Fixed half of a grill's lid hinge, two a grill, 40,000 a year. Datum is the pin's axis.

The firebox's rear wall is 22 mm in front of it. Two M6 screws hold the part there, 21 and 43 mm below the pin, with a thick angle behind the sheet. The pin is 6 mm; its clip hole is 36.8 mm from the head.

The moving half is 26.5 mm wide and turns on the same pin. With the lid shut, its back plate on the wall comes down to 14 mm above the pin. When the lid stands open at 90°, its stop edges press forward on a plane 19.5 mm in front of the pin, from 1 to 14.5 mm below it, and this part must take them. The open lid then brings 6 N m and 40 N of weight to each hinge. Outdoors, beside a hot firebox.

A channel with its back on the wall gives two cheeks for the pin and a flat for the stop. It is made from 2.5 mm DC01 in a progressive die, tumbled and powder coated for heat. With the wall at 22 mm, 2.5 mm of steel puts the stop face exactly at 19.5.

Outside width is 35.5 mm, just inside the pin's clip hole. That leaves 30.5 mm between the cheeks, or 2 mm each side of the moving half. The pin holes are 6.4 mm.

The back runs from 3 mm above the pin, so the stop edges land fully on it, down to 51 mm below. The open lid's 6 N m, plus 40 N at 22 mm, tries to peel it off the wall. Over the 30 mm from the upper screw to the foot that is about 230 N, little for an M6. The cheeks taper towards the foot.

CAD program (CadQuery, mm):

```python
"""Lower hinge."""

import cadquery as cq

M6 = 6.6
PIN_HOLE = 6.4
HINGE_OUT = 22
HINGE_T = 2.5
HINGE_W = 35.5
LOWER_BOLTS = (-21, -43)
BEND_R = 2  # inside radius of the folds


width = HINGE_W
outline = [(-HINGE_OUT, 3), (-HINGE_OUT, -51), (-15, -51), (25, -5), (0, 14), (-15, 3)]
rounded = [((-15, -51), 3), ((25, -5), 3), ((0, 14), 8), ((-15, 3), 3)]
bolts = LOWER_BOLTS

# The folded sheet: a web with a side at each end
inside = (
    cq.Workplane("XY", origin=(-HINGE_OUT + HINGE_T, 0, 0))
    .box(62, width - 2 * HINGE_T, 150, centered=(False, True, True))
    .edges("|Z and <X")
    .fillet(BEND_R)
)
channel = (
    cq.Workplane("XY", origin=(-HINGE_OUT, 0, 0))
    .box(62, width, 140, centered=(False, True, True))
    .edges("|Z and <X")
    .fillet(BEND_R + HINGE_T)
    .cut(inside)
)

# The side outline with its rounded corners
plate = cq.Workplane("XZ").polyline(outline).close().extrude(30, both=True)
for (x, z), radius in rounded:
    plate = plate.edges(cq.selectors.NearestToPointSelector((x, 0, z))).fillet(radius)

pin_hole = cq.Workplane("XZ").circle(PIN_HOLE / 2).extrude(100, both=True)

web = -HINGE_OUT + HINGE_T / 2
bolt_holes = (
    cq.Workplane("YZ", origin=(web, 0, 0))
    .pushPoints([(0, z) for z in bolts])
    .circle(M6 / 2)
    .extrude(HINGE_T, both=True)
)

result = channel.intersect(plate).cut(pin_hole).cut(bolt_holes)
```
